- Half of a drive wheel's rim. The rim is split at the wheel's middle plane because its foam-filled tyre can't be levered over a flange.
- Four are needed a year, two per wheel.
- Datum: wheel axis and middle plane.
- Tyre: 3.00-8, bead seat 203 mm diameter, 54 mm between the flanges of the finished rim.
- Hub: a 36 mm boss through the centre, and four M6 bolts on a 72 mm circle.
- The halves are drawn together by M6 bolts, which must lie outside the hub's 116 mm flange.
- Load per wheel: at most 630 N standing, three times that on bumps, 300 N sideways at the ground, 36 N m of torque.
- Grass and grit may reach it.

Four identical halves don't pay for press tools, so each is spun from 2 mm DC01, a soft steel that forms well, over one simple former. The profile suits that. From the flat web it climbs outward through the bead cone to a flange 236 mm across, always growing in diameter, so it comes off the former. Bends have a 4 mm inner radius.

Two webs lie back to back and make 4 mm of steel where the hub clamps them. The 36.2 mm hole centres on the hub's boss.

Eight bolt holes on a 156 mm circle pull the cones into the tyre's beads. At 36 N m each of these bolts would see only 36 / 0.078 / 8 = 58 N, so their work is mostly drawing the tyre in. The hole pattern lets one part serve as either half. Four curved slots and four 5 mm holes share the same circle.

The part in CadQuery (millimetres):

```python
"""Rim half."""

from math import cos, radians, sin, tan
import cadquery as cq

SIDES = (-1, 1)  # right, left
CLEAR = {3: 3.4, 4: 4.5, 5: 5.5, 6: 6.6, 8: 9}  # ISO 273 clearance holes
BEAD_D, RIM_D, RIM_W, RIM_T, RIM_WEB_D = 203, 236, 54, 2, 182  # rim for a 3.00-8 tyre
RIM_PCD, RIM_SLOT_W, RIM_SLOT_ARC, RIM_BOLT_SPREAD, RIM_HOLE_D = 156, 12, 26, 22, 5
HUB_D = 36
HUB_PCD = 72
HUB_CLOCK = 65


def outline(points, plane="XY"):
    """A closed sketch through (u, v) or (u, v, corner radius), from a sharp corner."""
    sketch = cq.Workplane(plane).moveTo(*points[0][:2])
    for before, p, after in zip(points, points[1:], points[2:] + points[:1]):
        if len(p) > 2:
            corner = cq.Vector(*p[:2])
            back = (cq.Vector(*before[:2]) - corner).normalized()
            on = (cq.Vector(*after[:2]) - corner).normalized()
            setback = p[2] / tan(back.getAngle(on) / 2)
            start, end = corner + back * setback, corner + on * setback
            sketch = sketch.lineTo(start.x, start.y).tangentArcPoint((end.x, end.y), relative=False)
        else:
            sketch = sketch.lineTo(*p)
    return sketch.close()


def bent_section(points, t, r, plane):
    """The section of bent sheet: one face runs through the points, the metal lies to their left. A third number is that bend's own inner radius."""
    corners = [cq.Vector(*p[:2]) for p in points]
    ways = [(b - a).normalized() for a, b in zip(corners, corners[1:])]
    near, far = [], []
    for p, here, a, b in zip(points, corners, ways[:1] + ways, ways + ways[-1:]):
        there = here + cq.Vector(-a.y - b.y, a.x + b.x) * (t / (1 + a.dot(b)))
        inner, turn = p[2] if len(p) > 2 else r, a.cross(b).z
        near.append((here.x, here.y, inner + t * (turn > 0))[: 3 if turn else 2])
        far.append((there.x, there.y, inner + t * (turn < 0))[: 3 if turn else 2])
    return outline(near + far[::-1], plane)


def polar(r, angle):
    return r * cos(radians(angle)), r * sin(radians(angle))


def circle_of(pcd, count, start=0):
    return [polar(pcd / 2, start + 360 * k / count) for k in range(count)]


def arc_slot(pcd, width, angle, arc):
    """A closed round-ended slot along the pitch circle, centred on the angle."""
    r0, r1 = (pcd - width) / 2, (pcd + width) / 2
    a0, a1 = angle - arc / 2, angle + arc / 2
    return (
        cq.Workplane("XY")
        .moveTo(*polar(r0, a0))
        .threePointArc(polar(r0, angle), polar(r0, a1))
        .threePointArc(
            (
                polar(pcd / 2, a1)[0] - width / 2 * sin(radians(a1)),
                polar(pcd / 2, a1)[1] + width / 2 * cos(radians(a1)),
            ),
            polar(r1, a1),
        )
        .threePointArc(polar(r1, angle), polar(r1, a0))
        .threePointArc(
            (
                polar(pcd / 2, a0)[0] + width / 2 * sin(radians(a0)),
                polar(pcd / 2, a0)[1] - width / 2 * cos(radians(a0)),
            ),
            polar(r0, a0),
        )
        .close()
    )


RIM_FACE = [(HUB_D / 2 + 0.1, 0), (RIM_WEB_D / 2, 0), (BEAD_D / 2, RIM_W / 2 - 9), (BEAD_D / 2 + 3, RIM_W / 2), (RIM_D / 2, RIM_W / 2 + 4)]  # on the tyre's side
RIM_SLOTS = [HUB_CLOCK + 45 + 90 * k for k in range(4)]
RIM_BOLTS = [polar(RIM_PCD / 2, a + 45 + k * RIM_BOLT_SPREAD) for a in RIM_SLOTS for k in SIDES]
RIM_HOLES = circle_of(RIM_PCD, 4, HUB_CLOCK)
HUB_BOLTS = circle_of(HUB_PCD, 4, HUB_CLOCK)

part = bent_section(RIM_FACE, RIM_T, 4, "XZ").revolve(360, (0, 0, 0), (0, 1, 0))
part = part.cut(cq.Workplane("XY").pushPoints(RIM_BOLTS + HUB_BOLTS).circle(CLEAR[6] / 2).extrude(RIM_T))
part = part.cut(cq.Workplane("XY").pushPoints(RIM_HOLES).circle(RIM_HOLE_D / 2).extrude(RIM_T))
for angle in RIM_SLOTS:
    part = part.cut(arc_slot(RIM_PCD, RIM_SLOT_W, angle, RIM_SLOT_ARC).extrude(RIM_T))

result = part
```
